Each leg of the duplex cord needs something to carry a letter, so that the technician knows which fibre is which. One goes just behind each plug's boot, four to a cord, 1.2 million a year.

It goes on a round PVC leg, 3.0 mm across, and must stay where it is put without glue or tools, yet still let a person slide or turn it by hand. The boot's end next to it is 4.0 mm across. The neighbouring leg runs 6.25 mm away, so anything that sticks out sideways has to be soft enough to give way. Leave a flat at least 1.5 mm high and 3 mm long for the print. We can't extrude, so plan for something we can make ourselves.

Soft elastomer grips by stretching and gives way when it meets its neighbour. The section is constant over its 3.5 mm length, so a plain two-plate mould that parts half way along is enough.

A round sleeve would have no flat for the print, so the section is an oval, 6.2 mm high and 4.15 mm wide, with a 0.7 mm wall. One flank is straight for 2.05 mm of its height, which gives a printing area of 2.05 x 3.5 mm.

The leg sits in the upper lobe, where the flanks are 2.75 mm apart and pinch the 3.0 mm jacket. A fold in the other flank narrows the oval to about 2.3 mm below the leg, so the leg can't drop into the empty lobe. That lobe hangs to one side and can be turned away from the next leg. The letter itself is a separate printing step.

The part in CadQuery (millimetres):

```python
"""Marker. A soft oval sleeve; the fold in one flank keeps the leg pinched in the upper lobe."""

import cadquery as cq

CORD_D = 3.0
MARKER_L = 3.5
MARKER_H = 6.2
MARKER_WALL = 0.7
MARKER_OFF = 0.55
FOLD_AT, FOLD_R = (2.45, -1.6), 0.8
GRIP = 0.25

width = CORD_D - GRIP + 2 * MARKER_WALL


def oval(inset):
    """The folded oval, drawn in by inset, over the full length of the marker."""
    end = cq.Workplane("YZ").workplane(offset=-MARKER_L / 2)
    fold = end.moveTo(*FOLD_AT).circle(FOLD_R + inset).extrude(MARKER_L)
    return (
        end.center(0, -MARKER_OFF)
        .slot2D(MARKER_H - 2 * inset, width - 2 * inset, 90)
        .extrude(MARKER_L)
        .cut(fold)
        .edges("|X")
        .sort(lambda e: (e.Center() - cq.Vector(0, *FOLD_AT)).Length)[:2]
        .fillet(FOLD_R + 0.1 - inset)
    )


result = oval(0).cut(oval(MARKER_WALL))
```
